Six 3.97 mm clutch balls must be pushed inward by a stack of disc springs, through one floating ring. Take the balls' plane as zero, with the springs in front. Seated, the ball centres are 9.985 mm off the axis; when the clutch slips they rise 1.2 mm. The springs' 27 mm rim bears on the ring at 3.8. They push with 810 N at rest, which must become about 160 N inward on each ball before friction, and with up to 1,620 N at the highest setting. The springs can spare only 1 mm of travel for the lift. The ring moves inside a 27.5 mm bore and round a 22 mm ball cage, whose foot has a 0.6 mm chamfer, and the part behind it ends at 0.2. It runs in grease, and 3,000 are needed a year.

The force asked for sets the slope: 810/6 × tan 50 = 161 N. But a constant 50 degrees would push the ring 1.2 × tan 50 = 1.43 mm forward, more than the springs can spare. So each ball gets a race that curves over a crest of 1.5 mm radius. The slope eases from 50 to 25 degrees as the ball rises, and the travel falls to 0.92 mm.

Across its length each race has a 2.1 mm radius, close to the ball's 1.985, which spreads the contact better than a plain cone. The six races are open at the bore and at the rear face, where a ball-shaped cutter can reach them.

The ring is turned from 100Cr6 and hardened through, and its spring face is ground. It is 27.2 mm outside and 22.4 inside, with a 0.7 mm chamfer that clears the cage's foot. At least 1.9 mm of solid ring stays in front of the races.

The model, in FreeCAD:

```python
"""Pressure ring. Z points to the springs; the balls' plane, the brief's zero, is at z = 4.5."""

from math import cos, radians, sin
import FreeCAD as App
import Part
from FreeCAD import Vector

BALLS, BALL_D, BALL_Z = 6, 3.97, 4.5  # 5/32 in balls
POCKET_R = 2
POCKET_AT = 10
BALL_AT = POCKET_AT - POCKET_R + BALL_D / 2
PRESSURE_D, PRESSURE_BORE_D, PRESSURE_Z, PRESSURE_END, RAMP_W = 27.2, 22.4, 5, 8.3, 0.7
RACE_R, RACE_CREST, RACE_ANGLE = 2.1, 1.5, 50  # radii across and along the race; its slope at a seated ball
RACE_SWING = RACE_CREST + BALL_D / 2
RACE_AT, RACE_Z = BALL_AT + RACE_SWING * sin(radians(RACE_ANGLE)), BALL_Z + RACE_SWING * cos(radians(RACE_ANGLE))  # the crest's centre


def outline(*corners):
    """Half section of a turned piece, from (diameter, z) corners."""
    points = [Vector(d / 2, 0, z) for d, z in corners]
    return Part.Face(Part.makePolygon(points + points[:1]))


# from the bore, round the crest, to the rim
circle = Part.makeCircle(RACE_R, Vector(RACE_AT - RACE_CREST - RACE_R, 0, RACE_Z), Vector(0, 0, -1))
race = Part.Face(Part.Wire(circle)).revolve(Vector(RACE_AT, 0, RACE_Z), Vector(0, -1, 0), 135)

section = outline(
    (PRESSURE_BORE_D, PRESSURE_Z + RAMP_W),
    (PRESSURE_BORE_D + 2 * RAMP_W, PRESSURE_Z),
    (PRESSURE_D, PRESSURE_Z),
    (PRESSURE_D, PRESSURE_END),
    (PRESSURE_BORE_D, PRESSURE_END),
)
ring = section.revolve(Vector(0, 0, 0), Vector(0, 0, 1), 360)
for i in range(BALLS):
    ring = ring.cut(race.rotated(Vector(0, 0, 0), Vector(0, 0, 1), i * 360 / BALLS))

result = ring.removeSplitter()
Part.show(result)
```
